- Backbone of a rover's nose: it ties two sensor arms and a camera shelf together.
- Datum: the rover's centre line and the rear face of the arms, which lie flat against this part.
- Arms: four M5 screws from the front, at ±35 and ±108 mm, all at one height. Beyond ±126 mm the arms sweep backward.
- Shelf: lies flat on top, 10 mm above those screws. Two M5 screws from above at ±56 mm, 30 mm behind the datum face.
- Loads: 100 N backward on an arm's tip, 386 mm from the centre; a 200 N push on a stop button on the shelf, 49 mm behind the datum face.
- Positions are adjusted at assembly. Outdoors; 20 a year.

Six threads on two faces, all to be adjusted: that is what slotted profile is for. A length of 40 × 20 mm 6063-T6 profile with 6 mm slots is sawn off and needs no drilling. M5 hammer nuts slide in from its open ends.

It lies flat. The slot in its 20 mm front face then sits 10 mm below the top, at the arm screws' height. Of the two slots on top, the rear one runs 30 mm behind the front face, just under the shelf's screws.

The length is 240 mm. That covers the outer arm screws by 12 mm and ends 6 mm before the arms sweep back.

A push of 100 N on an arm's tip levers about the rail's end and pulls the inner screw with 100 × 266 / 85 = 313 N. The stop button's push lands 9 mm behind the rail, and loads each shelf screw with about 90 N.

The model, in FreeCAD:

```python
"""Nose rail. It runs along z, with the rover's centre line at z = 0; x points backward and y up, and the arms' rear face is at x = -20."""

import FreeCAD as App
import Part
from FreeCAD import Vector

CORE = {3: 2.5, 4: 3.3, 5: 4.2, 6: 5, 8: 6.8, 10: 8.5}  # tap drills
SLOT_6 = (6.2, 1.8, 11, 6, 1.6)
NOSE_W = 240
NOSE_RAIL = (40, 20)
NOSE_CORES = [(s * NOSE_RAIL[1] / 2, 0) for s in (-1, 1)]
NOSE_HOLLOW = [(s * x, s * y) for s in (1, -1) for x, y in ((2.9, -8.2), (2.9, -5.9), (6, -2.4), (6, 2.4), (2.9, 5.9), (2.9, 8.2))]


def profile_outline(w, h, slot):
    """Corners of a slotted profile w x h, with a slot in each square of each side; a third number is a corner's radius."""
    mouth, lip, inside, depth, side = slot
    module, floor = min(w, h), inside / 2 - (depth - lip - side)
    half = [(mouth / 2, 0), (mouth / 2, lip), (inside / 2, lip), (inside / 2, lip + side), (floor, depth)]
    groove = [(-a, b) for a, b in half] + half[::-1]
    points = []
    for (x, y), (dx, dy), length in (((-w / 2, -h / 2), (1, 0), w), ((w / 2, -h / 2), (0, 1), h), ((w / 2, h / 2), (-1, 0), w), ((-w / 2, h / 2), (0, -1), h)):
        points.append((x, y, module / 15))
        for k in range(round(length / module)):
            points += [(x + dx * ((k + 0.5) * module + a) - dy * b, y + dy * ((k + 0.5) * module + a) + dx * b) for a, b in groove]
    return points


def prism(points, length):
    """Polygon extruded along z, centred on z = 0."""
    corners = [Vector(p[0], p[1], -length / 2) for p in points]
    return Part.Face(Part.makePolygon(corners + corners[:1])).extrude(Vector(0, 0, length))


def profile(w, h, slot, cores, core_d, length):
    points = profile_outline(w, h, slot)
    bar = prism(points, length)
    corners = [e for e in bar.Edges if abs(e.CenterOfMass.x) + abs(e.CenterOfMass.y) > (w + h) / 2 - 0.01]
    bar = bar.makeFillet(points[0][2], corners)
    for x, y in cores:
        bar = bar.cut(Part.makeCylinder(core_d / 2, length + 2, Vector(x, y, -length / 2 - 1)))
    return bar


bar = profile(*NOSE_RAIL, SLOT_6, NOSE_CORES, CORE[5], NOSE_W)
bar = bar.cut(prism(NOSE_HOLLOW, NOSE_W + 2))

result = bar
Part.show(result)
```
